Lower half of a pool-floor robot: chassis and dirt bin. Origin on the floor under the centre; x along, z up; mm. Both ends and sides are alike.
- Top shell: oval rim 352 × 310 at z 72, 7 % fuller than an ellipse diagonally. Four latches at (±95, ±140) hook under z 61.7, 38 N each.
- Filter lies at z 64.5.
- A pod 156 × 104, R26, hangs through the centre.
- Wheels Ø86 × 22, outer faces y ±153, on M6 studs at z 43.
- Castor forks, top z 42.5, turn ±20° in 2.5° clicks on Ø8.2 kingpins at x ±152, z to 55; click tooth at R27.5 inboard.
- Steel bars 120 × 30 × 10 at y ±77, each shut in by a welded ABS cover whose lip reaches 1 mm into its pocket and stays 0.2 mm clear of the bar.
- Silicone flaps with Ø3.2 tails: inlets at x ±87, y ±11 and ±33; drains at y ±97.5, x 0 and ±24. Mesh strainers 64 × 20, glued to the bin's floor at y ±110, keep the dirt in over the drains.
- Brush screws, 2.9 mm, at (±78, ±55).
- 0.5 kg of dirt, chlorinated water, sun; 50,000 a year.

So many interfaces at 50,000 a year call for one injection moulding. I choose UV-stable ABS with 2.8 mm walls. Most openings draw downward; slides form the wheel wells, axle holes and a weep hole.

The suction mouths, 17 × 84 mm, open at z 38, 21 mm above the bin's floor, so settled sand lies below them. The drains are five narrow windows each, which support their soft flap.

A step in the wall carries the filter, also round the wheel housings. A lip 2 mm high locates the top shell. Each latch ledge has a 0.7 mm bead for the hook to spring over.

The wheel wells leave 1.5 mm round the tyres. Under each castor bay's roof, an arc of 17 V-notches gives the clicks from −20° to +20°, and two pegs stop the fork.

Walled pockets in the floor take the steel bars, low down where they steady the robot.

The model, in build123d:

```python
"""Tray."""

from functools import cache
from math import cos, exp, radians, sin, tan
from build123d import *

WALL = 2.8
DRAFT = 1
GAP = 0.3
ENDS = (0, 180)
SIDES = (1, -1)
SEAM_Z = 72
BAND_Z = 63
UNDER_Z = 14
FLOOR_Z = UNDER_Z + WALL
SEAM_LIP_IN = 1.5
SEAM_LIP_T = 1.2
SEAM_LIP_H = 2
SEAM_LIP_LEAN = 8
WEEP_D, WEEP_Y, WEEP_Z = 2, 50, 68.5
BLUNT = 0.1
DOME_ROWS = (
    (176, 155, SEAM_Z, 0, 40, 0.068),
    (171, 150, 88, 0, 38, 0.066),
    (160, 137, 104, 0, 34, 0.063),
    (143, 118, 118, 1.5, 32, 0.057),
    (124, 96, 129, 7, 34, 0.048),
    (103, 74, 137, 14, 41, 0.034),
    (82, 53, 144, 19, 52, 0.014),
    (58, 33, 151, 20, 60, 0),
    (32, 13, 176, 0, 60, 0),
)
BAND_ROWS = ((175.7, 154.6, BAND_Z, 0, 40, 0.068), DOME_ROWS[0])
HULL_ROWS = (
    (148, 129, UNDER_Z, 0, 40, 0.068),
    (156, 135, 21, 0, 40, 0.068),
    (164.5, 142, 33, 0, 40, 0.068),
    (172, 150, 49, 0, 40, 0.068),
    BAND_ROWS[0],
)
RECESS_Z = 175
LATCH_TURN = 59
LATCH_W = 33
LATCH_CURVE = 165
LEDGE_X, LEDGE_Z, CATCH_X, CATCH_H, CATCH_LEAD = -6.5, 61.7, -1.9, 0.7, 24
HOOK_SLOPE = 19
WHEEL_R = 43
AXLE_THREAD = 6
WELL_R, WELL_Y = 44.5, 127
CASTOR_X, CASTOR_TRAIL, CASTOR_SWING = 152, 10, 20
CASTOR_CLICK = 2.5
CASTOR_STOP_D = 5
DETENT_R = 27
DETENT_DEPTH = 0.55
FORK_W, FORK_T, FORK_Z = 30, 3, 42.5
KINGPIN_D, KINGPIN_TOP, KINGPIN_PLAY = 8, 55, 0.2
BAY_X, BAY_L, BAY_W, BAY_Z = 143.5, 48, 48, 43.5
BAY_ARCH_W, BAY_ARCH_Z, BAY_ARCH_R = 47, 41, 19  # where a bay breaks through the hull, an arch gives the lip a blunt land
PUMP_X, PUMP_Y = 52, 26
POD_R = 26
POD_L, POD_W = 2 * (PUMP_X + POD_R), 2 * (PUMP_Y + POD_R)
FILTER_Z = LEDGE_Z + WALL
FILTER_SEAT = 5.2
ARCH_STEP = 2
ARCH_LEDGE_X = 45
COLLAR_GAP = 0.5
MOUTH_X, MOUTH_L, MOUTH_W, MOUTH_Z = 100, 17, 84, 38
INLET_TAIL_X = 87
INLET_TAILS = (-33, -11, 11, 33)
DRAIN_Y, DRAIN_L, DRAIN_W = 110, 56, 14
DRAIN_TAIL_Y = 97.5
DRAIN_TAILS = (-24, 0, 24)
TAIL_D = 3.2
BALLAST, BALLAST_Y, COVER_LIP = (120, 30, 10), 77, 1.2
BRUSH_X = 78
BRUSH_HOLES = 110
BRUSH_SCREWS = [(BRUSH_X, s * BRUSH_HOLES / 2) for s in SIDES]
MEDIUM = (2.9, 2.3, 3.3, 6.5)


def lean(height, draft=DRAFT):
    return abs(height) * tan(radians(draft))


def post(d, z0, z1, draft=DRAFT):
    """A round boss, pin or hole, d across at z0, that narrows toward z1."""
    plane = Plane((0, 0, z0), z_dir=(0, 0, z1 - z0))
    if not draft:
        return Solid.make_cylinder(d / 2, abs(z1 - z0), plane)
    return Solid.make_cone(d / 2, d / 2 - lean(z1 - z0, draft), abs(z1 - z0), plane)


def pilot(size, z0, z1):
    """The hole for a thread-forming screw, from its mouth at z0."""
    return post(size[1] + 0.08, z0, z1, DRAFT / 2)


def block(length, width, z0, z1, r=0, draft=DRAFT):
    """A block with corners of radius r, length x width at z0, that narrows toward z1."""
    if draft < 0:
        more = lean(z1 - z0, -draft)
        return block(length + 2 * more, width + 2 * more, z1, z0, r and r + more, -draft)
    with BuildPart() as body:
        with BuildSketch():
            Rectangle(length, width)
            if r:
                fillet(vertices(), r)
        extrude(amount=abs(z1 - z0), taper=draft)
    return body.solid().moved(Plane((0, 0, z0), x_dir=(1, 0, 0), z_dir=(0, 0, z1 - z0)).location)


def pod_form(out, z0, z1, draft=DRAFT):
    """A block that stands off the pod's wall by out."""
    return block(POD_L + 2 * out, POD_W + 2 * out, z0, z1, POD_R + out, draft)


def girth(row, turn):
    half_l, half_w, z, ridge, ridge_w, full = row
    t = radians(turn)
    swell = 1 + full * sin(2 * t) ** 2 * (1 + BLUNT * cos(2 * t))
    y = half_w * swell * sin(t)
    return Vector(half_l * swell * cos(t), y, z + ridge * exp(-abs(y / ridge_w) ** 2.5))


def hoop(rows, k, inset=0):
    """Girth k of a shell as a closed curve, inset under the surface. Level girths stay level."""
    points = []
    for turn in (90 + 360 * i / 48 for i in range(48)):
        along = girth(rows[k], turn + 1) - girth(rows[k], turn - 1)
        up = girth(rows[min(k + 1, len(rows) - 1)], turn) - girth(rows[max(k - 1, 0)], turn)
        normal = along.cross(up).normalized()
        level = Vector(normal.X, normal.Y)
        if not rows[k][3]:
            normal = level / level.length**2 if rows[k][2] < RECESS_Z else Vector(0, 0, 1)
        points.append(girth(rows[k], turn) - normal * inset)
    return Wire([Edge.make_spline(points, periodic=True, parameters=list(range(49)))])


@cache
def shell_form(rows, inset=0):
    return Solid.make_loft([hoop(rows, k, inset) for k in range(len(rows))])


def rim_form(inset, z0, z1, draft=DRAFT):
    """A block inside the seam's outline that narrows toward z1."""
    half_l, half_w, _, *rest = DOME_ROWS[0]
    ends = sorted([(z0, inset), (z1, inset + lean(z1 - z0, draft))])
    rows = [(half_l, half_w, z, *rest) for z, _ in ends]
    return Solid.make_loft([hoop(rows, k, under) for k, (_, under) in enumerate(ends)], ruled=True)


def wheel_arch(r, y0, y1=170):
    """The arch over a main wheel, open to the ground, from y0 outward."""
    half, tilt = r + lean(y1 - WELL_Y, DRAFT / 2), radians(DRAFT)
    crown = [(s * half * cos(tilt), half * sin(tilt)) for s in SIDES]
    feet = [(s * (half / cos(tilt) + lean(WHEEL_R)), -WHEEL_R) for s in SIDES]
    with BuildPart() as arch:
        with BuildSketch():
            with BuildLine():
                ThreePointArc(crown[0], (0, half), crown[1])
                Polyline(crown[1], feet[1], feet[0], crown[0])
            make_face()
        extrude(amount=y1 - y0, taper=DRAFT / 2)
    return arch.solid().moved(Pos(0, y1, WHEEL_R) * Rot(90, 0, 0))


def on_rim(turn):
    """A place on the seam's outline, at the ground, with x pointing outward."""
    at, along = girth(DOME_ROWS[0], turn), girth(DOME_ROWS[0], turn + 1) - girth(DOME_ROWS[0], turn - 1)
    return Plane((at.X, at.Y, 0), x_dir=(along.Y, -along.X, 0), z_dir=(0, 0, 1)).location


BOTH_ENDS = [Rot(0, 0, turn) for turn in ENDS]
LATCHES = [on_rim(turn) for turn in (LATCH_TURN, 180 - LATCH_TURN, 180 + LATCH_TURN, -LATCH_TURN)]


def well_inside_y(z):
    """The drafted inner face of a wheel housing at height z."""
    return WELL_Y - 2.5 - lean(WHEEL_R + WELL_R + WALL - z, DRAFT / 2)


def wheel_housing():
    """Its inner wall steps out at the filter's seat, and shoulders carry the seat along its flanks."""
    with BuildPart() as housing:
        add(wheel_arch(WELL_R + WALL, WELL_Y - 5))
        with Locations((0, WELL_Y + 15)):
            add(block(2 * ARCH_LEDGE_X, 40, FILTER_Z, WHEEL_R + 10, draft=-DRAFT))
        split(bisect_by=Plane((0, well_inside_y(0), 0), z_dir=(0, 1, -lean(1, DRAFT / 2))))
        with Locations((0, well_inside_y(FILTER_Z) + ARCH_STEP - 5)):
            add(block(4 * WELL_R, 10, FILTER_Z, 100, draft=-DRAFT / 2), mode=Mode.SUBTRACT)
    return housing.part


def latch_pocket(out):
    """The pocket under a latch's ledge, grown by out; a bead hangs from its roof."""
    roof = LEDGE_Z + (out or CATCH_H)
    with BuildPart() as pocket:
        with Locations((LEDGE_X + 10, 0)):
            add(block(20 + 2 * out, LATCH_W + 3 + 2 * out, roof, 30, 1 + out, -DRAFT))
        if not out:
            with BuildSketch(Plane.XZ):
                with Locations((CATCH_X, LEDGE_Z)):
                    Polygon((0, 0), (1 / lean(1, CATCH_LEAD), 1), (-1 / lean(1, HOOK_SLOPE), 1), align=None)
            revolve(axis=Axis((-LATCH_CURVE, 0, 0), (0, 0, 1)), mode=Mode.SUBTRACT)
    return pocket.part


def bay_arch():
    with BuildPart() as arch:
        with BuildSketch(Plane.YZ.offset(BAY_X)):
            RectangleRounded(BAY_ARCH_W, 2 * BAY_ARCH_Z, BAY_ARCH_R)
        extrude(amount=BAY_L)
        split(bisect_by=Plane.XY)
    return arch.part


def tray_hollows(out=0):
    """What opens downward in the tray: the collar round the pod, castor bays, suction mouths and latch ledges."""
    mouth_near, mouth_far = POD_L / 2 + 4.4, MOUTH_X + MOUTH_L / 2 + 1.5
    with BuildPart() as hollows:
        add(pod_form(COLLAR_GAP + out, FILTER_Z + (0 if out else 1), 0, -DRAFT))
        for end in BOTH_ENDS:
            with Locations(end * Pos(BAY_X, 0)):
                add(block(BAY_L + 2 * out + 0.8, BAY_W + 2 * out + 0.8, 0, BAY_Z + out, 16 + out))
            with Locations(end * Pos((mouth_near + mouth_far) / 2, 0)):
                add(block(mouth_far - mouth_near + 2 * out + 0.5, MOUTH_W + 3.5 + 2 * out, 0, MOUTH_Z - WALL + out, 4 + out))
        with Locations(*LATCHES):
            add(latch_pocket(out))
        if not out:
            with Locations(*BOTH_ENDS):
                add(bay_arch())
    return hollows.part


def castor_stops():
    return [(Pos(CASTOR_X, 0) * Rot(0, 0, -s * CASTOR_SWING) * Pos(-CASTOR_TRAIL, s * (FORK_W + CASTOR_STOP_D - 0.1) / 2)).position for s in SIDES]


@cache
def hull_form(inset=0):
    """The tray as a solid, or what lies inset under its skin."""
    with BuildPart() as hull:
        add([shell_form(HULL_ROWS, inset), shell_form(BAND_ROWS, inset)])
        if inset:
            split(bisect_by=Plane.XY.offset(UNDER_Z + inset))
    return hull.part


@cache
def tray_room():
    """The bin."""
    with BuildPart() as seat:  # a step in the wall, which closes the gap round the filter
        add(block(400, 400, FILTER_Z, 45, draft=0))
        add(rim_form(FILTER_SEAT, FILTER_Z, 45), mode=Mode.SUBTRACT)
    with BuildPart() as room:
        add(hull_form(WALL))
        add(seat.part, mode=Mode.SUBTRACT)
        add(tray_hollows(WALL), mode=Mode.SUBTRACT)
        with Locations(*BOTH_ENDS):
            add(wheel_housing(), mode=Mode.SUBTRACT)
    return room.part


@cache
def tray_arches():
    """The wheel housings, where they rise into the dome."""
    with BuildPart() as arches:
        with Locations(*BOTH_ENDS):
            add(wheel_housing())
        add(shell_form(DOME_ROWS, GAP), mode=Mode.INTERSECT)
    return arches.part


def seam_lip():
    with BuildPart() as lip:
        add(rim_form(SEAM_LIP_IN, SEAM_Z, SEAM_Z + SEAM_LIP_H, SEAM_LIP_LEAN))
        add(rim_form(SEAM_LIP_IN + SEAM_LIP_T, SEAM_Z - 1, SEAM_Z + SEAM_LIP_H + 1, 0), mode=Mode.SUBTRACT)
    return lip.part


def weep_hole():
    """It drains the gutter round the filter."""
    return post(WEEP_D, 165.5, 200, 0).moved(Pos(0, WEEP_Y, WEEP_Z) * Rot(0, 90, 0))


@cache
def make_tray():
    with BuildPart() as tray:
        add([hull_form(), *tray_arches().solids(), seam_lip()])
        with Locations(*BOTH_ENDS):
            add(wheel_well(), mode=Mode.SUBTRACT)
        add(tray_room(), mode=Mode.SUBTRACT)
        add(tray_hollows(), mode=Mode.SUBTRACT)
        with Locations(*BOTH_ENDS):
            add(tray_fittings())
            add(tray_openings(), mode=Mode.SUBTRACT)
        add(weep_hole(), mode=Mode.SUBTRACT)
    return tray.part


def wheel_well():
    with BuildPart() as well:
        add(wheel_arch(WELL_R, WELL_Y))
        with Locations((0, WELL_Y + ARCH_STEP - 5)):  # it follows the step in the housing
            add(block(4 * WELL_R, 10, FILTER_Z - WALL, 100, draft=0), mode=Mode.SUBTRACT)
        with Locations(Pos(0, WELL_Y, WHEEL_R) * Rot(90, 0, 0)):  # the axle's hole
            add(post(AXLE_THREAD + 0.3, 0, WELL_Y - well_inside_y(WHEEL_R) + 0.2, 0))
    return well.part


def detent_notch():
    """The V of one click, behind the kingpin."""
    tip = DETENT_R + DETENT_DEPTH
    with BuildSketch() as notch:
        Polygon((-tip, 0), (1 - tip, -1), (1 - tip, 1), align=None)
    return notch.sketch


def detent_rack():
    """A notched arc under the bay's roof, about the kingpin."""
    reach = CASTOR_SWING + CASTOR_CLICK
    with BuildPart() as rack:
        with BuildSketch(Plane.XY.offset(BAY_Z)):
            Circle(DETENT_R + 2.2)
            Circle(DETENT_R, mode=Mode.SUBTRACT)
            Polygon((0, 0), (-40, lean(40, reach)), (-40, -lean(40, reach)), align=None, mode=Mode.INTERSECT)
            with PolarLocations(0, round(2 * CASTOR_SWING / CASTOR_CLICK) + 1, -CASTOR_SWING, 2 * CASTOR_SWING, endpoint=True):
                add(detent_notch(), mode=Mode.SUBTRACT)
        extrude(amount=-FORK_T)
    return rack.part


def tray_fittings():
    """Castor boss, rack and stops, brush bosses and ballast pocket of one half of the tray."""
    length, width, high = BALLAST
    with BuildPart() as fittings:
        with Locations((CASTOR_X, 0)):
            add([post(KINGPIN_D + 5.5, BAY_Z + 1, KINGPIN_TOP - KINGPIN_PLAY), detent_rack()])
        with Locations(*castor_stops()):
            add(post(CASTOR_STOP_D, BAY_Z + 1, FORK_Z - FORK_T))
        with Locations(*BRUSH_SCREWS):
            add(post(MEDIUM[3], FLOOR_Z - 1, UNDER_Z + 12))
        with Locations((0, BALLAST_Y)):
            add(block(length + 5, width + 5, FLOOR_Z - 1, FLOOR_Z + high + COVER_LIP, 2.5))
            add(block(length + 2 * GAP, width + 2 * GAP, FLOOR_Z, FLOOR_Z + high + 2, draft=-DRAFT), mode=Mode.SUBTRACT)
    return fittings.part


def tray_openings():
    """Kingpin bore, inlet, drain windows, holes for the flaps' tails and pilot holes of one half of the tray."""
    with BuildPart() as openings:
        with Locations((CASTOR_X, 0)):
            add(post(KINGPIN_D + 0.45, BAY_Z - 1, KINGPIN_TOP, DRAFT / 2))
        with Locations((MOUTH_X, 0)):
            add(block(MOUTH_L, MOUTH_W, MOUTH_Z - WALL - 1, MOUTH_Z + 1, 3))
        with Locations((0, DRAIN_Y)), GridLocations(DRAIN_L / 5 + 0.6, 0, 5, 1):
            add(block(DRAIN_L / 5 - 2.4, DRAIN_W, UNDER_Z - 1, FLOOR_Z + 1, 2))
        with Locations(*[(INLET_TAIL_X, y, MOUTH_Z - WALL) for y in INLET_TAILS], *[(x, DRAIN_TAIL_Y, UNDER_Z) for x in DRAIN_TAILS]):
            add(post(TAIL_D, -1, WALL + 1, 0))
        with Locations(*BRUSH_SCREWS):
            add(pilot(MEDIUM, UNDER_Z - 1, UNDER_Z + 10))
    return openings.part


result = make_tray()
```
